Two finger buttons on our zither stand too close together for centred heads. They sit on upright metal tangs 9.4 mm apart; each tang is 3 mm thick along that line, 5 mm across it and 9 mm high, with R1.5 top corners.

The other buttons have round heads of 10.5 mm, and these two should feel the same. The next such head is centred 14.1 mm beyond one of the pair. Leave at least 1 mm between heads.

Each tang rises from a bar that moves down 5 mm. The bars beside it are level with the tang's foot and must not be touched. A finger presses with 15 N, sometimes at a slant. The button must stay on in play, yet pull off by hand for service. That makes 4,000 a year, in two colours.

Centred heads of 10.5 mm would overlap by 1.1 mm. I move each head 1.2 mm off its socket, away from the other. The pair then has 9.4 + 2.4 − 10.5 = 1.3 mm between heads, and the next head is still 2.4 mm away. One shape does both: it is turned round on the second tang.

ABS is moulded in both colours from one tool, which parts at the underside. The head is 4.5 mm high with 1 degree of draft, an R0.5 top edge, and a 0.4 mm dish that keeps the finger centred.

The socket is 3 mm deep, so the underside rides 6 mm above the neighbouring bars and keeps 1 mm at full travel. Made 0.08 mm smaller than the tang each way, it would be too tight to pull off by hand. So solid a head hardly gives: reckoned as a 10.5 mm ring of ABS (2,200 MPa) round a 4.4 mm peg, it would grip at about 20 MPa. On the 25 mm² of the tang's two broad faces, with friction of 0.3, that holds with about 150 N, where finger and thumb manage perhaps 30 N. So the socket is 3.1 x 5.1 mm, with two upright ribs on each broad wall, pointed at 90 degrees, and 2.85 mm between facing tips. The ribs crush to suit each tang: one of 3 mm flattens each tip by 0.075 mm, to a face 0.15 mm wide and 2.6 mm long. At ABS's yield of some 45 MPa and friction of 0.3, the four faces, 1.6 mm² in all, grip with some 20 N; the first mouldings must confirm the pull. A 0.3 mm chamfer, carried on across the ribs' lower ends, leads it on. The push goes straight from the socket's floor, 1.1 mm thick under the dish, into the tang.

CAD program (CadQuery, mm):

```python
"""Offset button. A dished head with a socket, whose floor bears on the bar's tang."""

import cadquery as cq

BAR_W = 3
TANG_W = 5
BUTTON_D, BUTTON_T, BUTTON_RIM, BUTTON_DISH, BUTTON_R = 10.5, 4.5, 1.2, 0.4, 0.5
BUTTON_OFFSET = 1.2
SOCKET_H, SOCKET_PLAY, SOCKET_LEAD = 3, 0.1, 0.3
RIB_H, RIB_Y = 0.125, 1  # the tang crushes the ribs' points, for a grip that a hand can still pull off
DRAFT = 1
offset = BUTTON_OFFSET

width, length = BAR_W + SOCKET_PLAY, TANG_W + SOCKET_PLAY

# square bars, each half sunk in a broad wall with a corner toward the tang
ribs = (
    cq.Workplane("XY")
    .pushPoints([(x, y) for x in (-width / 2, width / 2) for y in (-RIB_Y, RIB_Y)])
    .polygon(4, 2 * RIB_H)
    .extrude(SOCKET_H)
)

socket = (
    cq.Workplane("XY")
    .rect(width, length)
    .extrude(SOCKET_H)
    .cut(ribs)
)

# the chamfer at the mouth, which also bevels the ribs' lower ends
lead = (
    cq.Workplane("XY")
    .box(width + 2 * SOCKET_LEAD, length + 2 * SOCKET_LEAD, 2)
    .edges(">Z")
    .chamfer(1)
)

result = (
    cq.Workplane("XY")
    .center(offset, 0)
    .circle(BUTTON_D / 2)
    .extrude(BUTTON_T, taper=DRAFT)
    .edges(">Z")
    .fillet(BUTTON_R)
    .faces(">Z")
    .workplane(origin=(offset, 0, BUTTON_T))
    .hole(BUTTON_D - 2 * BUTTON_RIM, BUTTON_DISH)
    .cut(socket)
    .cut(lead)
)
```
